A robot's antenna mast screws onto a slender coaxial jack, and this block must take the sideways knocks in the jack's place. From the mast's axis on a flat seat in the cover, the jack's hexagon is 8 mm across flats and 2 mm high; the mast's metal foot is 11.94 mm across from 2.3 mm up, and its 14.6 mm flange comes to rest 8.5 mm up. The seat has M2.5 threads, 4.2 mm deep, at (-14, -2) and (10.5, 9.5), and the cover's walls limit the block to x above -18 and y below 13.4, a limit that slants down from x 2.9 leftward and reaches 2.3 at the left end; the right side is open. It works outdoors; 500 a year.

A knock on the mast should reach the cover through this block, so it needs a close bore and a firm top face. I mill it from 6061-T6 plate and anodise it.

The bore is 12 mm, 0.06 mm over the mast's foot, and holds it along 5.4 mm of its length: the foot stands 6.2 mm deep, less a lead-in of 0.4 mm on each of the two. It also passes over the jack's hexagon, 9.2 mm across its corners. The block is 8.5 mm thick, so the flange lands on its top just as the mast is screwed home.

The outline is a skewed six-sided plate that reaches out to both screws and follows the cover's slanting wall. It leaves at least 3.5 mm of metal round the bore. The screws pass through 2.7 mm holes. A screw 12 mm long then has 3.5 mm in the cover's thread and doesn't touch bottom. The holes let the block shift 0.1 mm any way, but the bore has only 0.03 mm to spare round the foot. So screw the mast home first, which centres the block on the jack, and only then tighten the screws.

The part in OpenSCAD (millimetres):

```openscad
// Mast base.

$fn = 96;

LEAD_IN = 0.4;
BASE_T = 8.5;
BASE_OUTLINE = [[-17.6, -9.8, 1], [4, -9.8, 1], [13.8, 1, 1], [13.8, 13, 3], [3, 13, 6], [-17.6, 2, 4]];
BASE_SCREWS = [[-14, -2], [10.5, 9.5]];
FERRULE_D = 12;
eps = 0.01;

function xy(c) = [c[0], c[1]];
function unit(v) = v / norm(v);

// A convex polygon through [x, y, corner radius].
module rounded(corners) {
    n = len(corners);
    hull()
        for (i = [0 : n - 1]) {
            p = xy(corners[i]);
            radius = corners[i][2];
            u = unit(xy(corners[(i + n - 1) % n]) - p);
            v = unit(xy(corners[(i + 1) % n]) - p);
            // centre of the arc that touches both sides of the corner
            translate(p + (u + v) * radius / abs(cross(u, v)))
                circle(radius);
        }
}

difference() {
    linear_extrude(BASE_T)
        rounded(BASE_OUTLINE);

    // ferrule hole with its lead-in
    translate([0, 0, -eps])
        cylinder(d = FERRULE_D, h = BASE_T + 2 * eps);
    translate([0, 0, BASE_T - LEAD_IN - eps])
        cylinder(r1 = FERRULE_D / 2 - eps, r2 = FERRULE_D / 2 + LEAD_IN + eps, h = LEAD_IN + 2 * eps);

    for (p = BASE_SCREWS)
        translate([p[0], p[1], -eps])
            cylinder(r = 1.35, h = BASE_T + 2 * eps);
}
```
